Beneath the eighteen pouch cells of a drone battery lies a painted aluminium floor, and a layer is needed between them that keeps up to 76 V off the metal even if a pouch is scuffed. The cells' room measures 267 x 91.6 mm about its centre, and the cells, 10.3 kg in all, stand on their narrow ends and press down hard at each landing. Yearly need: 200.

The voltage is low, so thickness is a matter of wear, not of insulation. What could defeat the layer is a burr or a grain of grit pushed through it by the cells at a landing. I use polycarbonate film 1 mm thick, which is tough and far thicker than such a burr, yet costs the pack only 1 mm of height.

The sheet is 266 × 91 mm. That leaves 0.5 mm at each end and 0.3 mm at each side, so it drops in flat without buckling, while the uncovered strip is too narrow for a cell to reach the floor. The corners are rounded 2 mm to clear any sealant in the corners of the room.

It has no holes, since each would be a path to the metal. With 200 a year, I have it cut on a CNC router and deburred, and save a die. A laser would save the die too, but it chars polycarbonate and leaves soot on the edge, which can conduct.

The model, in CadQuery:

```python
"""Cell mat."""

import cadquery as cq

CELL = (12.8, 90, 284)
MAT_T = 1
LINER_T = 0.8
GROOVE_X = 136.5
SIDE_WALL = 3
ROOM_X, ROOM_Y = GROOVE_X - SIDE_WALL, CELL[1] / 2 + LINER_T  # the cells' sealed room

result = (
    cq.Workplane("XY")
    .box(2 * (ROOM_X - 0.5), 2 * (ROOM_Y - 0.3), MAT_T, centered=(True, True, False))
    .edges("|Z")
    .fillet(2)
)
```
